Work to be welded upright leans against this plate, the front of a bracket that is bolted to a welding table. It must support work to at least 250 mm above the table.

Measure from the table top and from the outer face of the bracket's side plate. That side plate is 15 mm thick and 300 mm high, and its front edge is flush with our front face. The bracket's foot, 15 mm thick, meets our rear face at the bottom and ends 75 mm from the datum face. Half of the brackets have the side plate on the left and half on the right, and one part should serve both.

Accessories 15 mm thick are bolted to the front in a vertical row 50 mm from the datum face, every 50 mm from 50 mm up. The bolts have 27.95 mm shanks and a 28.7 mm rubber ring, grip 29.1 to 31 mm and spread balls behind.

Hand pushes reach about 100 N. 800 a year.

A plate 60 mm wide and 300 mm high fills the front beside the side plate and passes the 250 mm asked. At 15 mm thick it makes 30 mm with an accessory, which suits the bolts.

Five 28 mm bores stand at 50, 100, 150, 200 and 250 mm. They are symmetrical about mid-height, so the plate turned end for end fits a bracket of the other hand, and one part does for both. The row leaves 11 mm of metal at the free edge and 21 mm towards the side plate.

In front, 1 mm chamfers lead in the rubber rings. Behind, 2 mm chamfers give the balls their seat. The lowest of these ends 19 mm above the foot, clear of its weld.

The outline is laser cut from S355. The front is the reference for square work, so it is milled after the bracket has been welded and stress relieved, and then blackened.

CAD program (build123d, mm):

```python
"""Angle back, lying on its rear face: x runs from the side plate's outer face, y upwards from mid-height, 150 above the table."""

from build123d import *

BORE, PITCH, PLATE, SINK = 28, 100, 15, 1
BALL_SEAT = 2  # the chamfer behind each bore, on which a bolt's balls bear
STEP = PITCH / 2
ANGLE_H = 300
ANGLE_W = 75
UP = (Align.CENTER, Align.CENTER, Align.MIN)


def sink(plate):
    """Chamfers the bores of the open plate: a lead-in for the bolts' rings, and behind it the seat for their balls."""
    for side, size in (-1, SINK), (0, BALL_SEAT):
        chamfer(plate.faces().sort_by(Axis.Z)[side].inner_wires().edges(), size)


with BuildPart() as p:
    with Locations(((ANGLE_W + PLATE) / 2, 0)):
        Box(ANGLE_W - PLATE, ANGLE_H, PLATE, align=UP)
    with Locations((STEP, 0)), GridLocations(0, STEP, 1, 5):
        Hole(BORE / 2)
    sink(p)

result = p.part
```
